A depth camera with infrared light sits behind an opening in a robot's white front shell, and a dark cover must hide it without blinding it. The shell's face there has a radius of 209 mm and narrows upward by 1 mm in 179. The opening is 142 wide and 50 high; its ends taper over the last 16 mm, by 5 mm at top and bottom, with corners of radius 12 and 2. A rebate 2 mm deep leaves a 4 mm ledge all round, for a bond line of 0.12 mm. Cleaners wipe it daily with disinfectant. Quantity: 1,200 a year.

The camera needs infrared to pass while the eye sees black, so I mould the pane in a tinted, infrared-clear polycarbonate, which also survives a knock from a cleaning trolley. Bare, it does not stand the daily wiping: the cloth scratches polycarbonate, and disinfectants with alkalis or amines can craze it, until the camera sees through haze. So the pane gets an infrared-clear siloxane hard coat on its face and edges, 5 to 10 µm thick, which the fit has room for. The back, which no cloth reaches, stays bare for the adhesive. Coated panes must still be tried with the disinfectants in use, because strong alkalis can attack the coat too.

It follows the shell's curve at an even 1.8 mm. A flat pane would stand proud or sink in: over 142 mm the shell curves by 12 mm. Even thickness also keeps the camera's picture from being bent like a lens would bend it.

With 0.12 mm of adhesive under it, the coated face ends at least 0.07 mm below the shell's, so it does not stand proud. The outline is the opening's, 0.3 mm smaller all round, which takes up the coat and moulding scatter and lets the pane drop in from the front. It has no clips or bosses, because they would leave sink marks or shade the camera.

CAD program (CadQuery, mm):

```python
"""Lower window."""

import cadquery as cq

BODY_R = 210
SHELL_TAPER = 1
SHELL_Z, CREASE_Z = 42, 221
PANE_T = 1.8  # as moulded; the hard coat adds up to 0.01 on the face and edges
REBATE = 2
PANE_GAP = 0.3
BOND = 0.12
PANE_BACK = REBATE - BOND
LOWER_WINDOW_W, LOWER_WINDOW_H, LOWER_WINDOW_Z, LOWER_WINDOW_TAPER = 142, 50, 187, (16, 5)


def shell_layer(near, far):
    """The conical wall of the body between the depths near and far."""
    top_r = BODY_R - SHELL_TAPER
    return (
        cq.Workplane("XZ")
        .polyline([
            (BODY_R - near, SHELL_Z),
            (top_r - near, CREASE_Z),
            (top_r - far, CREASE_Z),
            (BODY_R - far, SHELL_Z),
        ])
        .close()
        .revolve(360, (0, 0), (0, 1))
    )


def lower_window_prism(inset=0.0, start=100):
    """The window outline drawn out toward the front from y = -start."""
    w, h, (run, rise) = LOWER_WINDOW_W / 2 - inset, LOWER_WINDOW_H / 2 - inset, LOWER_WINDOW_TAPER
    half = [(w - run, -h), (w, -h + rise), (w, h - rise), (w - run, h)]
    return (
        cq.Workplane("XZ", origin=(0, -start, LOWER_WINDOW_Z))
        .polyline(half + [(-u, v) for u, v in half[::-1]])
        .close()
        .extrude(300 - start)
        .edges("|Y and (<X or >X)")
        .fillet(2)
        .edges("|Y and (<Z or >Z)")
        .fillet(12)
    )


pane = shell_layer(PANE_BACK - PANE_T, PANE_BACK).intersect(lower_window_prism(PANE_GAP))

result = pane
```
